A robot's red nose is a stop button. This piece mounts it on the face and forms the raised surround.
- Head: a round socket, 50 mm wide with a flat floor, and a 26 mm hole through its middle. Datum: that floor. This piece is bonded there.
- Button: M16 barrel, 28 long, for a panel hole of 16.2 to 16.4; red cap 26 across and 21 high, resting on this piece. The cap's tip should stand 38 above the datum.
- Its nut, 19 across flats and 4 thick, is tightened from behind before the piece goes into the head.
- People hit it in a hurry: allow 150 N straight in.
- It is seen from close by, so no sharp edges; painted white like the head.
- 25 a year.

Twenty-five small crowned rings a year don't pay for a mould, so this is printed in PA12 powder and painted.

The tip's height less the cap leaves 38 - 21 = 17 mm, so the seat is 17 mm above the socket's floor. From there a smooth crown falls to a 9 mm high rim, 45 mm across. In the 50 mm socket that leaves an even 2.5 mm groove, which hides small errors when the ring is glued in.

Inside, a 28 mm bore runs up to a 3 mm web under the cap. The nut measures 22 mm over its corners, so there are 3 mm all round for a socket spanner from behind. The web's hole is drawn at 16.6 mm, because printed holes come out tight and paint closes them further.

A 150 N blow shears the web where it joins the ring: 150/(3.14 x 28 x 3) = 0.6 MPa. The solid ring below passes the force to the socket's floor.

CAD program (FreeCAD, mm):

```python
"""Nose bezel."""

import math

import FreeCAD as App
import Part
from FreeCAD import Vector

PRINT_FIT = 0.3
NOSE_D = 26
NOSE_SOCKET_D = 50
BUTTON_HOLE_D = 25.4 * 41 / 64


def section(corners_):
    """The half section of a turned piece, to revolve about z."""
    points = [Vector(d / 2, 0, z) for d, z in corners_]
    return Part.Face(Part.makePolygon(points + points[:1]))


def dome(d, edge, crown, bore=0):
    """The half section of a crowned ring, to revolve about z."""
    start, end = Vector(bore / 2, 0, crown), Vector(d / 2, 0, edge)
    sides = Part.makePolygon([start, Vector(bore / 2, 0, 0), Vector(d / 2, 0, 0), end])

    # the arc leaves the bore level, so its centre is straight below the crown
    width, drop = (d - bore) / 2, crown - edge
    radius = (width**2 + drop**2) / (2 * drop)
    angle = (math.pi / 2 + math.atan2(radius - drop, width)) / 2
    middle = Vector(bore / 2 + radius * math.cos(angle), 0, crown - radius + radius * math.sin(angle))
    arc = Part.Arc(end, middle, start).toShape()
    return Part.Face(Part.Wire(sides.Edges + [arc]))


BEZEL_H, BEZEL_WEB = 17, 3

origin, axis = Vector(0, 0, 0), Vector(0, 0, 1)

bezel = dome(NOSE_SOCKET_D - 5, 9, BEZEL_H, NOSE_D + 2).revolve(origin, axis, 360)
seat = section([(BUTTON_HOLE_D + PRINT_FIT, BEZEL_H - BEZEL_WEB), (NOSE_D + 2, BEZEL_H - BEZEL_WEB), (NOSE_D + 2, BEZEL_H),
                (BUTTON_HOLE_D + PRINT_FIT, BEZEL_H)]).revolve(origin, axis, 360)  # the stop button's seat
bezel = bezel.fuse(seat).removeSplitter()

result = bezel
Part.show(result)
```
